Four of these hang a spray tank between a drone's legs. Take the leg's axis as datum.

The leg is a plain round tube, 20 mm across with a 1.5 wall, leaning 20 degrees from upright, and it must not be drilled here. The tank's side runs parallel to it, 14 from the axis. In that side are two M4 threaded inserts, 18 fore and 18 aft of the leg. Their screws go in from the leg's side, so leave room for heads and a key. Height on the leg has to be adjustable, because moulded tanks vary.

Tank, spray and batteries come to 31 kg. In a hard landing that is about 275 N downward on each clamp. Farm chemicals drip on it. We build 300 machines a year.

The leg may not be drilled and the height must adjust, so the part grips by friction: a split collar with a foot toward the tank. Along the leg the load is 275 x cos 20 = 258 N. With 2 kN in the pinch screw and a friction of 0.15, the two halves hold about 600 N.

The outline is constant along the leg, so it is cut by water jet from 20 mm 6061-T6 plate, slit included. At this thickness a laser would overheat the 3 mm walls and leave the bore too rough and tapered to grip evenly. Drilling and tapping follow in a jig, then tumbling and anodising.

The collar has a 3 mm wall. Its foot is 46 wide and 4 thick, with its face 14 from the axis and 4.5 holes at 18 to either side. A 7 mm screw head there clears the collar by about 3.

On the far side two jaws flank a 3 mm slit. An M4 screw crosses them 17 from the axis, free in one jaw and threaded in the other, so no nut has to be held.

CAD program (FreeCAD, mm):

```python
"""Tank clamp."""

import FreeCAD as App
import Part
from FreeCAD import Vector

CLEAR = {3: 3.4, 4: 4.5, 5: 5.5, 6: 6.6}  # ISO 273 medium
LEG_D = 20
TANK_CLAMP_W = 46
TANK_CLAMP_H = 14
TANK_CLAMP_LEN = 20
TANK_CLAMP_BOLT = 18
TANK_CLAMP_FOOT, TANK_CLAMP_WALL, PINCH_W, PINCH_Y, PINCH_SLIT = 4, 3, 14, -17, 3
X, Y, Z = Vector(1, 0, 0), Vector(0, 1, 0), Vector(0, 0, 1)


def block(width, height, y, radius=0):
    """A block centred on X and Z from y up, with its edges along Z rounded."""
    box = Part.makeBox(width, height, TANK_CLAMP_LEN, Vector(-width / 2, y, -TANK_CLAMP_LEN / 2))
    if radius:
        edges = [e for e in box.Edges if abs(e.tangentAt(e.FirstParameter).z) > 0.99]
        box = box.makeFillet(radius, edges)
    return box


def leg_cylinder(radius):
    """A cylinder around the leg, with its seam toward the slit."""
    cylinder = Part.makeCylinder(radius, TANK_CLAMP_LEN, Vector(0, 0, -TANK_CLAMP_LEN / 2))
    return cylinder.rotated(Vector(0, 0, 0), Z, -90)


def tank_clamp_body():
    """A collar on the leg, with its foot toward +Y."""
    collar = leg_cylinder(LEG_D / 2 + TANK_CLAMP_WALL)
    foot = block(TANK_CLAMP_W, TANK_CLAMP_FOOT, TANK_CLAMP_H - TANK_CLAMP_FOOT, 1)
    neck = block(LEG_D, TANK_CLAMP_H, 0)
    pinch = block(PINCH_W, 17, PINCH_Y + 4 - 17 / 2, 1.5)
    body = collar.multiFuse([foot, neck, pinch]).removeSplitter()
    body = body.cut(leg_cylinder(LEG_D / 2))
    return body.cut(block(PINCH_SLIT, 2 * LEG_D, -2 * LEG_D))


clamp = tank_clamp_body()
for s in (1, -1):
    clamp = clamp.cut(Part.makeCylinder(CLEAR[4] / 2, TANK_CLAMP_H, Vector(s * TANK_CLAMP_BOLT, 0, 0), Y))
clamp = clamp.cut(Part.makeCylinder(2, PINCH_W, Vector(-PINCH_W / 2, PINCH_Y, 0), X))
clamp = clamp.cut(Part.makeCylinder(CLEAR[4] / 2, PINCH_W, Vector(0, PINCH_Y, 0), X))

result = clamp.removeSplitter()
Part.show(result)
```
